A control box hangs on the mast of a driverless truck, and its rear wall carries it. Sizes in mm: x from the centre line, up from the box's floor plate, forward from the wall's rear face.
- Floor and roof plates are 217 apart, and are joined to the wall.
- Two end covers of 2 mm sheet, 720 apart over their outsides, lap round the wall's ends. Each is held by M4 screws from the side, 22 forward, 31 and 186 up.
- Mast: four M10 bolts at x ±275, 113 and 189 up.
- Equipment rail: M4 screws at x -218, -91 and 218, 106 up.
- The full box weighs about 30 kg, centred some 150 forward, and shakes as the truck drives.
- 150 a year.

The box pulls at its upper bolts with 30 x 9.81 x 150 / 76 = 580 N, or 290 N each. That is little, so threads and stiffness decide the sheet. In 4 mm of S235 an M4 thread gets more than five turns. The rail and the covers can then be screwed straight into the wall, without nuts that nobody could reach.

The wall is one laser-cut blank with an end flange bent forward on each side, at a 4 mm inside radius. The flanges are 716 mm apart outside, so the 2 mm covers finish at 720. They reach 34 mm forward, which leaves 10 mm of steel beyond the cover screws' holes. They also stiffen the wall's ends, near the bolts.

It is 217 mm high, and so fits between floor and roof, where it is welded. The mast bolts get 11 mm holes.

CAD program (build123d, mm):

```python
"""Box back, where it stands on the truck: z is up from the ground, and the floor plate's top lies at 1489; forward is -y, and the wall's rear face lies at y = -115."""

from functools import cache
from build123d import *

X, Y, Z = Vector(1, 0, 0), Vector(0, 1, 0), Vector(0, 0, 1)
CLEAR = {3: 3.4, 4: 4.5, 5: 5.5, 6: 6.6, 8: 9, 10: 11, 12: 13.5, 16: 17.5}
BOX_HALF = 360
BOX_BACK = -115
BOX_Z = 1485
BOX_TOP = 1710
BOX_T = 4
SKIN_T = 2
BOX_FLANGE = 34
BOX_IN = (BOX_Z + BOX_T, BOX_TOP - BOX_T)
BOX_SPACERS = [(x, z) for x in (-275, 275) for z in (1602, 1678)]
COVER_SCREW_Y, COVER_SCREWS = -137, (1520, 1675)
RAIL_Z = 1595
RAIL_SCREWS = (-218, -91, 218)


def at(x, y, z, up=Z, along=None):
    """A place whose own z points along up."""
    return Plane((x, y, z), x_dir=along or (Y if abs(up.X) > 0.9 else X), z_dir=up).location


def bent(corners, t, r, plane):
    """The section of a sheet t thick along a middle line, bent with the inside radius r."""
    with BuildSketch(plane) as sketch:
        with BuildLine():
            FilletPolyline(*corners, radius=r + t / 2)
        trace(line_width=t)
    return sketch.sketch


@cache
def make_box_back():
    x, y = BOX_HALF - SKIN_T - BOX_T / 2, BOX_BACK - BOX_T / 2
    with BuildPart() as back:
        extrude(bent([(-x, BOX_BACK - BOX_FLANGE), (-x, y), (x, y), (x, BOX_BACK - BOX_FLANGE)], BOX_T, BOX_T, Plane.XY.offset(BOX_IN[0])), amount=BOX_IN[1] - BOX_IN[0], dir=Z)
        with Locations(*[at(x, BOX_BACK, z, Y) for x, z in BOX_SPACERS]):
            Hole(CLEAR[10] / 2)
        with Locations(*[at(x, BOX_BACK, RAIL_Z, Y) for x in RAIL_SCREWS], *[at(0, COVER_SCREW_Y, z, X) for z in COVER_SCREWS]):
            Hole(4 / 2)  # M4
    return back.part


result = make_box_back()
```
